Two red lamps sit inside the tail of a small quadcopter. One piece must close the hull there, let their light out and support the charging socket from below.

Datum: craft centre, floor z = 0, tail toward +x; mm.
- The ABS hull ends in a slanted plane through x 29.05 at z 10.5 and x 32 at z 18. There its half width is 12.7 at the belly (z 10.5) and 13.6 at z 18.
- Inside, the hull's floor is at z 11.5 and its sides are 11.6 from the middle there, leaning out to 12.4 at z 18, with 0.5 mm corner radii.
- The upper shell closes down to z 18.
- The outside continues the hull's lines to a tail face at x 31.8 below and x 35 above.
- The charging socket is 5.9 wide, with its underside at z 16.2 and its mouth at x 34.3. Plugs are pushed in by hand.
- The 43 g craft may fall 1.5 m onto its tail. Its propeller guard reaches x 73.
- Yearly need: 200,000.

Frosted polystyrene passes the red light, hides the lamps and cements well to the hull. It is injection moulded in a two-part mould that parts in the plane of the slanted joint and round the outer edge of the top, so the hollow, tabs, notch and top face one half and the outer skin the other. It opens along x: opened square to the joint, it would lock under the tabs by 0.4 mm. The belly, top, tabs, the hollow's floor and sides and the socket's notch have 1 degree of draft along x; without it they would scrape along the steel for up to 3 mm. The draft lifts the belly by 0.05 mm at the tail, and leaves the top 0.05 mm under the upper shell at the joint.

The tail face is about 0.9 mm thick and the floor about 1 mm. The sides are thicker toward the joint, which gives the cement more area. In a fall onto flat ground the guard, 38 mm further aft, lands first and keeps the blow off this brittle face.

Two tabs, 0.8 mm thick and 3 mm high, reach 1.2 mm into the hull. They stand 0.03 mm above its floor at the joint, 0.05 mm at their tips, and about 0.15 mm inside its walls at their feet, 0.5 mm at their tops, so they place the lens while the cement sets. Their lower outer edges are chamfered by 0.25 mm to clear the hull's rounded corners. The hollow's sides are 11.2 mm from the middle, 0.3 mm nearer than the tabs' outer faces, so the chamfers end in its walls at the joint. In a hollow as wide as the tabs they would run on into the lens and leave a pinhole 0.25 mm across and about 1 mm deep beside each tab, too fine for a lasting mould pin.

A notch 6.2 mm wide at its floor leaves 0.15 mm round the socket. That floor, at z 16.05, backs the socket when a plug pushes it down.

The model, in build123d:

```python
"""Tail lens. It closes the hull's tail, and glows with the two red lamps behind it."""

import math
from collections import namedtuple
from functools import cache
from build123d import *

MOTOR_PITCH = 76  # between neighbouring rotors
ARM = MOTOR_PITCH / math.sqrt(2)  # centre to rotor
LOWER_WALL = 1
DRAFT = 1  # along x, the way the mould opens
SHUT_OFF = 3
INSIDE_R = LOWER_WALL / 2
SEAM = 18  # height of the joint between the shells
BROW_X = -20
BROW_SLOPE = 8
NOSE_POINTS = 5
RIM = [(-34, 0), (-33, 4.2), (-30, 7.8), (-25, 10.3), (-19, 11.9), (7, 17), (32.5, 13.5), (35, 11.7)]
KEEL = [(-22, 0), (-21.8, 2.2), (-21.2, 4), (-19.6, 5), (-16.5, 5.5), (7, 10.4), (27, 12), (29, 11.2)]
KEEL_Z = 4  # the hull runs from KEEL at this height to RIM at the seam
BROW_LIP = 0.7  # the canopy's overhang at the nose
BELLY = 10.5
FLOOR = BELLY + LOWER_WALL
CHIN_ROOT, CHIN_SLOPE = -13.6, 27.5
NOTCH = [(-9.6, BELLY), (-9.4, 12.1), (-4.9, 12.1), (-4.2, BELLY)]  # across the belly; the switch lever lies in it
HOLLOW, HOLLOW_R = (-22.5, 19, 4.2), 14  # centre of the hollow in each cheek
LENS_GAP = 0.03
TAIL_JOINT = 0.5  # the grey tail lens meets the hull so far ahead of its corners
TAIL_WALL, TAIL_TAB = 0.8, (11.5, 1.2, 3)  # two tabs find the hull's floor and sides: distance from the middle, reach, height
TAIL_ROOM = 11.2  # half the hollow's width at the joint: the tabs' chamfers end in its walls
RING_Z = 36.6
CELL_T = 8
PAD = (23, 16, 2)
PAD_SQUEEZE = 0.5
BOARD_Z = FLOOR + CELL_T + PAD[2] - PAD_SQUEEZE
Connector = namedtuple("Connector", "pitch pin hole width height behind ahead mouth grip")  # behind, ahead: from the pins; grip: the plug outside
CHARGE_PLUG = Connector(2, 0.5, 0.75, 5.9, 4.8, 1.35, 6.25, 4.85, 0)  # JST PH sizes, for the plug of the USB charging lead
CHARGE_MOUTH, CHARGE_PLAY = 34.3, 0.15  # flush with the tail, and held between its lens and the upper shell


def tan(degrees):
    return math.tan(math.radians(degrees))


def both_sides(half):
    """A half section (across, up), followed by its mirror image."""
    return [*half, *((-a, b) for a, b in reversed(half))]


def polygon(plane, points, inset=0, corner=0):
    """A face through points, with its edges moved in by inset and its corners rounded."""
    with BuildSketch(plane) as face:
        with BuildLine():
            Polyline(points, close=True)
        make_face()
        if inset:
            offset(amount=-inset, kind=Kind.INTERSECTION)
        if corner:
            fillet(face.vertices(), corner)
    return face.sketch


def seam_height(x):
    return SEAM + max(0, BROW_X - x) * tan(BROW_SLOPE)


def plan(half, z, inset=0):
    """The body's outline at height z: a round nose, then straight facets."""
    ring = [Vector(x, y) for x, y in half] + [Vector(x, -y) for x, y in half[:0:-1]]
    points = []
    for before, here, after in zip(ring[-1:] + ring, ring, ring[1:] + ring[:1]):
        a, b = (edge.normalized().cross(Vector(0, 0, 1)) for edge in (here - before, after - here))
        points.append(here + (a + b) * (inset / (1 + a.dot(b))))
    nose = points[1 - NOSE_POINTS:] + points[:NOSE_POINTS]
    with BuildSketch(Plane.XY.offset(z)) as outline:
        with BuildLine():
            add(Edge.make_spline(nose, parameters=list(range(len(nose)))))
            Polyline(points[NOSE_POINTS - 1:2 - NOSE_POINTS])
        make_face()
    return outline.sketch


def hull_outline(z):
    """The hull's sides are straight from the keel to the rim."""
    half = []
    for (x0, y0), (x1, y1) in zip(KEEL, RIM):
        share = (z - KEEL_Z) / (seam_height(x1) - KEEL_Z)
        x1 += BROW_LIP * max(0, (x1 - BROW_X) / (RIM[0][0] - BROW_X))
        half.append((x0 + (x1 - x0) * share, y0 + (y1 - y0) * share))
    return half


@cache
def hull_sides(wall=0):
    with BuildPart() as sides:
        loft([plan(hull_outline(z), z, wall * 1.2) for z in (KEEL_Z, SEAM + 3.5)], ruled=True)  # the sides lean by up to 35 degrees
    return sides.part


@cache
def hull(wall=0):
    with BuildPart() as body:
        add(hull_sides(wall))
        chin = (RIM[0][0] - 5, BELLY - (CHIN_ROOT - RIM[0][0] + 5) * tan(CHIN_SLOPE))
        side_view = [chin, (CHIN_ROOT, BELLY), *NOTCH, (ARM, BELLY), (ARM, RING_Z), (chin[0], RING_Z)]
        extrude(polygon(Plane.XZ, side_view, wall), 30, both=True, mode=Mode.INTERSECT)
        x, y, z = HOLLOW
        with Locations((x, y, z), (x, -y, z)):
            Sphere(HOLLOW_R + wall, mode=Mode.SUBTRACT)
    return body.part


def joint_x(z):
    """Where the hull ends at height z."""
    return KEEL[-2][0] - TAIL_JOINT + (RIM[-2][0] - KEEL[-2][0]) * (z - KEEL_Z) / (SEAM - KEEL_Z)


def drafted(section, start, way=1):
    """A bar along x that has its section at start, and shrinks by the draft toward the tail (1) or toward the nose (-1)."""
    with BuildPart() as bar:
        loft([polygon(Plane.YZ.offset(x), section, way * (x - start) * tan(DRAFT)) for x in (KEEL[-2][0], ARM)], ruled=True)
    return bar.part


def charge_notch(z):
    """The lower half of the charge socket's window in the tail: closed at z, and open upward to the seam, with sides that lean like the upper half's."""
    half, top = CHARGE_PLUG.width / 2 + CHARGE_PLAY, SEAM + 1
    return drafted(both_sides([(half, z), (half + (top - z) * tan(SHUT_OFF), top)]), CHARGE_MOUTH)


def tail_joint(gap=0):
    """The slanted plane in which the tail lens meets the hull, facing aft."""
    low, high = Vector(KEEL[-2][0], 0, KEEL_Z), Vector(RIM[-2][0], 0, SEAM)
    return Plane(low - Vector(TAIL_JOINT - gap, 0, 0), x_dir=(0, 1, 0), z_dir=Vector(0, 1, 0).cross(high - low))


def tail_hollow():
    """The room in the tail lens, with its half of the charge socket's window."""
    with BuildPart() as hollow:
        add(hull(TAIL_WALL))
        add(drafted(both_sides([(TAIL_ROOM, FLOOR + LENS_GAP), (TAIL_ROOM, SEAM + 1)]), joint_x(BELLY)), mode=Mode.INTERSECT)
        add(charge_notch(BOARD_Z - CHARGE_PLUG.height - CHARGE_PLAY))
    return hollow.part


across, reach, height = TAIL_TAB
inner, foot, bevel = across - TAIL_WALL, FLOOR + LENS_GAP, INSIDE_R / 2  # the bevel keeps clear of the hull's corners
tab = drafted([(inner, foot), (across - bevel, foot), (across, foot + bevel), (across, foot + height), (inner, foot + height)], joint_x(FLOOR), -1)
with BuildPart() as tabs:
    add([tab, tab.mirror(Plane.XZ)])
    add(hull(TAIL_WALL / 2), mode=Mode.INTERSECT)
    split(bisect_by=tail_joint(-reach), keep=Keep.TOP)
with BuildPart() as lens:
    add(hull_sides())
    split(bisect_by=tail_joint(LENS_GAP), keep=Keep.TOP)
    for x, z, keep in ((RIM[-1][0], SEAM, Keep.BOTTOM), (joint_x(BELLY), BELLY, Keep.TOP)):  # top and belly both rise toward the tail: the top's steel leaves forward, the belly's aft
        split(bisect_by=Plane((x, 0, z), z_dir=(-tan(DRAFT), 0, 1)), keep=keep)
    add(tail_hollow(), mode=Mode.SUBTRACT)
    add(tabs.part)

result = lens.part
```
